One end of each scissor face in a lifting tower turns on a fixed pivot; the other runs on a roller, because the face grows wider as it folds. Design the guide for that roller.

Distances are from the fixed pivot, along the line through both.

- The roller's centre moves between 896 and 1166 mm.
- Roller: tread 39.4 mm in diameter and 24 mm long, with a 52 mm flange at one end.
- A frame beam's flat face runs parallel to the line, 40 mm away. Some guides stand on it, others hang from it.
- Load square to the line, either way: 0.5 kN anywhere.
- If the hoist fails, the guide must stop the roller just short of 896 mm and hold 5.3 kN along the line.
- Dust; no lubrication. 48 a year.

The roller is loaded both ways and also needs an end stop, so a closed slot gives it both in one plate. An open rail would need a separate stop and a keeper.

The slot is 40 mm wide, which gives the tread 0.6 mm of play. Its end positions are 894 and 1170 mm, so normal travel never touches them, while a tower that has sunk too far is held 2 mm past its range.

The plate is 10 mm S235, 346 mm long and 75 mm high, with 15 mm of metal round the slot's free side and ends. At mid-slot 0.5 kN bends the free rim to 46 MPa. With the tower at rest on its stops, 5.3 kN on the 40 mm high end wall gives 141 MPa, taken as a simply supported strip.

The plate does not catch a fall from height, so it misses that part of the brief. Gripper, panel and half the arms weigh about 3 kN. Six stages at 40.2° turn that into 6 × 3 / tan 40.2° = 21.3 kN along the slots, or 5.3 kN for each of the four faces if one roller in each takes it all. So 5.3 kN only balances the weight and slows nothing, while each metre of fall brings another 3 kJ, which can break the end walls. A somewhat thicker plate would not change this. Nobody may be under the tower while it is up: the gates of the fence round it must stay locked until the load is down.

The laser cuts slot and outline together, and the long straight edge is welded to the beam. Then it is painted.

CAD program (CadQuery, mm):

```python
"""Roller track."""

import math
import cadquery as cq

ARM_L = 1170
OPEN_ANGLE = 40
OPEN_W = ARM_L * math.cos(math.radians(OPEN_ANGLE))
PIVOT_RISE = 40
PIVOT_PLATE_T = 10
ROLLER_D = 40
TRACK_RIM = 15
TRACK_OVERRUN = 2

inner = OPEN_W - TRACK_OVERRUN
middle = (inner + ARM_L) / 2

slot = (
    cq.Workplane("XY", origin=(middle, 0, 0))
    .slot2D(ARM_L - inner + ROLLER_D, ROLLER_D)
    .extrude(PIVOT_PLATE_T)
)
track = (
    cq.Workplane("XY", origin=(middle, -PIVOT_RISE, 0))
    .box(
        ARM_L - inner + ROLLER_D + 2 * TRACK_RIM,
        PIVOT_RISE + ROLLER_D / 2 + TRACK_RIM,
        PIVOT_PLATE_T,
        centered=(True, False, False),
    )
    .edges("|Z and >Y")
    .fillet(20)
    .cut(slot)
)

result = track
```
